This spring closes the head of a strap tensioner, so that its toothed wheel takes a first bite before the strap's own pull takes over. It should give about 1.2 N·m with the head closed, and allow 13° of further opening by hand. It sits round a 20.5 mm spigot on the pivot axis, in a recess of 14.5 mm radius, between faces 9.5 mm apart. At one end of that room the base offers a level shoulder, 14.5 mm below the axis and running rearward. At the other, in a notch 5 mm wide, the head offers a flat face 13.45 mm from the axis, square to a line that points forward and 20° down. About 11.5 mm up from that line the face turns forward over an edge of 3.95 mm radius. Yearly quantity 3,000.

A torsion coil fits the ring-shaped room and pushes both faces directly. I take 2.5 mm spring steel wire, which lies in 2.18 turns at a mean diameter of 24.4 mm with the head closed. Its rate is 206,000 x 2.5⁴ / (64 x 24.4 x 2.18) = 2,360 N·mm per radian, or 41 N·mm per degree. An effective wind-up of 30° gives 1.24 N·m.

The model shows the spring free, as it is made. Made to the shape it has in place, with 785° of coil, it would not press at all until the head opens. So it is wound with 37° less coil, 748° at a mean diameter of 25.6 mm: 30° for the torque, and about 7° that are lost as the coil settles 0.7 mm against the spigot and the legs bend.

At full lift this becomes 43° and 1.77 N·m, with 32M/πd³ = 1,150 MPa of bending, which good spring wire bears.

Opening winds the coil tighter. Its bore is 21.9 mm when closed and about 21.5 mm at full lift, still clear of the spigot. The coil is 8.2 mm long, inside the 9.5 mm room. Its pitch is 2.73 mm when free and falls to 2.56 mm at full lift, so the turns stay just clear of each other.

The lower leg is straight, 13 mm long, and bears on the shoulder. The upper leg runs 11.5 mm up the head's face and then hooks 95° over the round edge, so it cannot slip off. The spring is stress relieved and phosphated.

The model, in CadQuery:

```python
"""Head spring about the coil's axis, x rearward and y up, drawn free, with its upper leg as it stands on the closed head."""

import math

import cadquery as cq

# in place with the head closed, it is wound up to radius 12.2, pitch 2.6 and coil 785
HEAD_SPRING = dict(wire=2.5, radius=12.8, pitch=2.73, start=200, coil=748, legs=(11.5, 13), hook=(5.2, 95, 5))


def polar(radius, angle):
    return cq.Vector(radius * math.cos(math.radians(angle)), radius * math.sin(math.radians(angle)), 0)


def spring_path(radius, pitch, start, coil, legs, hook=None, **_):
    """A torsion spring's centre line: hook (radius, angle, tip) if it has one, first leg, coil, last leg."""
    helix = cq.Wire.makeHelix(pitch, pitch * coil / 360, radius).rotate((0, 0, 0), (0, 0, 1), start).Edges()[0]
    first, last = helix.startPoint(), helix.endPoint()
    knee = first + polar(legs[0], start - 90)
    edges = [cq.Edge.makeLine(knee, first), helix, cq.Edge.makeLine(last, last + polar(legs[1], start + coil + 90))]
    if hook:
        bend_r, angle, tip = hook
        end, way = knee + polar(bend_r, start) - polar(bend_r, start + angle), polar(1, start + angle + 90)
        edges = [cq.Edge.makeLine(end - way * tip, end), cq.Edge.makeTangentArc(end, way, knee), *edges]
    return edges


spring = HEAD_SPRING

edges = spring_path(**spring)
result = (
    cq.Workplane(cq.Plane(origin=edges[0].startPoint(), xDir=(0, 0, 1), normal=edges[0].tangentAt(0)))
    .circle(spring["wire"] / 2)
    .sweep(cq.Wire.assembleEdges(edges), isFrenet=True, transition="transformed")
)
```
